A drive wheel is pressed against a passing bench by a swinging arm and a coil spring. The spring, 26 mm inside, stands between a face on the arm and a fixed face, 70 mm apart at rest, and an M10 bolt runs through its middle and out by a slot in the fixed face, 12 mm wide and reaching from 95 to 117 mm from the pivot. The spring's axis lies 110 mm from the arm's pivot, and the fixed face 84 mm to the side of it. A stop is needed inside the spring, fixed to the arm's face, that ends the arm's travel at 5 degrees before the spring is overloaded. A skewed bench can push the wheel, 160 mm from the pivot, with about 1 kN. Two per machine, 80 a year.

Only the length needs care. As the arm turns, the sleeve's far corner, 120 mm from the pivot, comes down first, but over the bolt's slot. So the rim bears on the fixed face on both sides of the slot, 118 mm out. With 59.6 mm of length it lies 84 − 73.6 × cos 5° − 118 × sin 5° = 0.4 mm short of the face at 5 degrees, so the arm stops at 5.2. That shortens the spring by only 0.4 mm more. A full 70 mm would allow no travel at all.

The section is easy. Tube of 20 mm outside and 12 mm inside leaves 3 mm to the spring all round at rest and 1 mm to the bolt. By the stop the sleeve's far end has moved 7 mm toward the pivot, so it meets the spring, and its edge could land on the last coil and stop the arm early. Fit the spring with its end on the fixed face pushed 3 mm toward the pivot; the sleeve then only nudges that end aside by 1 mm. The bench's push becomes 1 × 160 / 110 = 1.5 kN on 201 mm² of steel, or 7 MPa. It comes in at the rim, 8 mm off the sleeve's axis, and the 12 N m of bending on 684 mm³ add 18 MPa. That makes 25 MPa, where S235 yields at 235. I use S235, which welds to the arm without trouble, sawn square from stock tube. Besides stopping the arm, the sleeve keeps the spring from bowing against the bolt.

CAD program (CadQuery, mm):

```python
"""Spring sleeve."""

import cadquery as cq

SPACER_D = 20
SPACER_BORE = 12
FEED_SLEEVE_L = 59.6

d = SPACER_D
bore = SPACER_BORE
length = FEED_SLEEVE_L

result = cq.Workplane("XY").circle(d / 2).circle(bore / 2).extrude(length)
```
